The steam drum of a water-tube boiler needs a branch from which the site can draw saturated steam for its own use.

- The drum has a bore of 1,600 mm and a wall of 70 mm. The branch leaves upright from its top, and the drum's hole is bored to suit.
- The site's pipe has an ASME B16.5 Class 600 flange, DN100: eight 26 mm holes on a 215.9 mm circle, with a raised face. The faces meet 1,190 mm above the drum's axis.
- The drum's insulation ends in a thin jacket 991 mm from the axis. The flange bolts must be reached above it.
- Design pressure is 47.5 bar at 262 °C, and the water test is at 71 bar.
- The boiler works outdoors on the coast.
- We build 12 a year.

At 12 a year a forging die would not pay, so neck and flange are turned in one piece from an open-die P355 forging, which needs none. That also saves a pressure weld between them. Plain bar stock is ruled out for ASME flanges.

The flange follows Class 600: 275 mm across, 38.1 mm thick, with a 6.4 mm raised face. Its eight holes straddle the centreline.

The neck is 152 mm outside with a 100 mm bore. Pressure alone stresses its 26 mm wall to 4.75 × 126 / (2 × 26) = 11.5 MPa. The spare metal stiffens the edge of the hole in the drum.

The nozzle is 400 mm long. It passes right through the drum's wall and stands up to 10 mm proud inside, so it can be welded from both sides. At the other end, the back of the flange is 155 mm above the jacket, which leaves room for nuts and a spanner.

CAD program (CadQuery, mm):

```python
"""Auxiliary nozzle. Z runs up from its inner end, 790 mm above the drum's axis."""

import cadquery as cq

STEAM_INNER = 800
STUB_PROUD = 10
DN100 = (100, 152, 275, 38.1, 157, 215.9, 8, 26)
RAISED_FACE = 6.4
AUXILIARY_REACH = 1190

bore, neck, d, t, face, circle, count, hole = DN100
length = AUXILIARY_REACH - STEAM_INNER + STUB_PROUD

top = length - RAISED_FACE
result = (
    cq.Workplane("XY")
    .circle(neck / 2)
    .extrude(top - t)
    .faces(">Z")
    .workplane()
    .circle(d / 2)
    .extrude(t)
    .faces(">Z")
    .workplane()
    .polarArray(circle / 2, 180 / count, 360, count)
    .hole(hole, t)
    .faces(">Z")
    .workplane()
    .circle(face / 2)
    .extrude(RAISED_FACE)
    .faces(">Z")
    .workplane()
    .hole(bore)
)
```
